At the elbow of a gym lever, two arms meet at 65 degrees, and each is 120 mm wide and 126 mm deep over its two long members. This part is the core to which both are joined. An 8 mm disc closes each end, and a 45 mm tube that carries the weight discs is set into both of them, 3 degrees off square. The discs weigh 0.98 kN and are centred 217 mm from the middle of the core. With two levers to a machine, the shop needs 600 a year.

A round core lets both arms meet it at any angle with the same kind of cope. I use S235 tube, 130 mm across with a 3 mm wall, sawn to length. The diameter stands 2 mm proud of the arms' depth on each side, and the 124 mm length stands 2 mm proud of their width at each end, so every weld has a corner to lie in.

The overhung discs twist the joint with 0.98 kN x 217 mm = 213 N m. The two end discs, centred 132 mm apart, take that as a pair of 1.6 kN forces, and the tube's full ring passes it to the arms. A solid core would add weight where none is needed.

Once both ends are welded on and the discs' tube is welded into them, the drum is closed. A 4 mm hole at mid-length lets hot gas escape into the arms.

The part in CadQuery (millimetres):

```python
"""Drum."""

import cadquery as cq

VENT = 4                                                               # in tubes that are welded shut
DRUM_D, DRUM_WALL, DRUM_LENGTH = 130, 3, 124

drum = (
    cq.Workplane("XY")
    .circle(DRUM_D / 2)
    .circle(DRUM_D / 2 - DRUM_WALL)
    .extrude(DRUM_LENGTH)
)

vent = (
    cq.Workplane("XZ", origin=(0, DRUM_D / 2, DRUM_LENGTH / 2))
    .circle(VENT / 2)
    .extrude(2 * DRUM_WALL)
)

result = drum.cut(vent)
```
